A level servo motor rides up and down by 60 mm on a robot's lift, and its two cables must hang from a fixed point that rides with it. The motor is 60 mm square and reaches 127 mm behind its 8 mm mounting flange; the flange is held by M5 screws on a 70 mm circle, at the corners, where the case is cut back by about 11 mm to make room for them. Measured from the rear of the flange and the motor's axis, the cables should hang 161 mm back, 66 mm to the right (seen from the flange, the side of the motor's sockets) and 55 mm down, tied so that they leave straight downward; the load is their own weight and the shaking of travel, and we build 500 a year.

The motor already has two screws at its lower corners, so the arm goes under their heads and needs no holes of its own in the lift. It is laser-cut from 2 mm steel, bent and zinc plated.

Two ears, 10.5 mm wide, stand up into the case's corner recesses, each with a 5.5 mm hole. The gap between them is cut down to just below the motor's underside, so the case passes through. From the ears a floor runs back beneath the motor, narrowing from 60 to 33 mm, with 8 mm of air between them.

Toward the motor's end the floor swings sideways to a tab 14 mm wide, bent down by 30 mm. The cables are tied flat against this tab, so they start their loop pointing down and the bending is spread along the loop instead of falling at the tie. On plain edges only friction would keep the tie from sliding off the lower end, so each edge has a notch for it, 6 mm wide and 2 mm deep, centred 15 mm above that end; 10 mm of steel stays between them.

The model, in build123d:

```python
"""Cable arm."""

import math
from functools import cache
from build123d import *

STEEL_T = 2
SERVO_400 = (60, 135, 50, 70, 5, 14, 30)
CLEAR = {3: 3.4, 4: 4.5, 5: 5.5, 6: 6.6, 8: 9}
SIDES = (1, -1)  # the two ears, along x
ARM_DROP = 40
ARM_L = 120
ARM_TAB = (58, 161)
TAB_W = 14
TAB_H = 30
TIE_NOTCH = (6, 2)  # width and depth, in each edge of the tab
Y = Vector(0, 1, 0)
Z = Vector(0, 0, 1)
STANDING = (Align.CENTER, Align.CENTER, Align.MIN)
HANGING = (Align.CENTER, Align.CENTER, Align.MAX)


def facing(origin, way, across=None):
    return Plane(origin, x_dir=across, z_dir=way).location


def holes(places, diameter, depth):
    with Locations(*places):
        Cylinder(diameter / 2, depth, align=HANGING, mode=Mode.SUBTRACT)


def folded(plane, line, thickness, radius=None):
    """The section of a sheet with square bends: one face follows the line, the metal lies to its left, the inner radius is the thickness unless given."""
    radius = radius or thickness
    points = [Vector(*p) for p in line]
    lefts = [Z.cross((b - a).normalized()) * thickness for a, b in zip(points, points[1:])]
    others = [p + shift for p, shift in zip(points, [lefts[0], *(a + b for a, b in zip(lefts, lefts[1:])), lefts[-1]])]
    with BuildSketch(plane) as section:
        Polygon(*points, *others[::-1], align=None)
        for k in range(1, len(points) - 1):
            inner, outer = (others[k], points[k]) if lefts[k - 1].cross(lefts[k]).Z > 0 else (points[k], others[k])
            fillet(section.vertices().sort_by_distance(inner)[0], radius)
            fillet(section.vertices().sort_by_distance(outer)[0], radius + thickness)
    return section.sketch


@cache
def make_cable_arm():
    """Its two ears lie under the heads of the motor's lower screws. The origin is on the flange's rear face, 40 below the motor's axis; y runs back along the motor, z up."""
    half, (tab_x, tab_y) = SERVO_400[0] / 2, ARM_TAB
    ear = SERVO_400[3] / math.sqrt(8)
    high = ARM_DROP + half - 2 * ear
    with BuildPart() as arm:
        extrude(folded(Plane.YZ, [(0, high), (0, 0), (20, 0)], STEEL_T), half, both=True)
        with Locations((0, 0, ARM_DROP - half - 0.5)):
            Box(2 * (2 * ear - half), 3 * STEEL_T, high, align=STANDING, mode=Mode.SUBTRACT)
        fillet(arm.edges().filter_by(Axis.Y).group_by(Axis.Z)[-1], 5)
        with BuildSketch():
            Polygon((-half, 20), (half, 20), (half, ARM_L - 10), (tab_x - 14, tab_y - TAB_W / 2), (tab_x - 14, tab_y + TAB_W / 2), (0, ARM_L), align=None)
        extrude(amount=STEEL_T)
        extrude(folded(Plane.XZ.offset(-tab_y), [(tab_x - 14, 0), (tab_x, 0), (tab_x, -TAB_H)], STEEL_T), TAB_W / 2, both=True)
        with Locations((tab_x, tab_y, -TAB_H / 2)), GridLocations(0, TAB_W, 1, 2):
            Box(3 * STEEL_T, 2 * TIE_NOTCH[1], TIE_NOTCH[0], mode=Mode.SUBTRACT)  # they keep the cable tie from sliding off
        holes([facing((s * ear, 0, ARM_DROP - ear), -Y) for s in SIDES], CLEAR[5], STEEL_T)
    return arm.part


result = make_cable_arm()
```
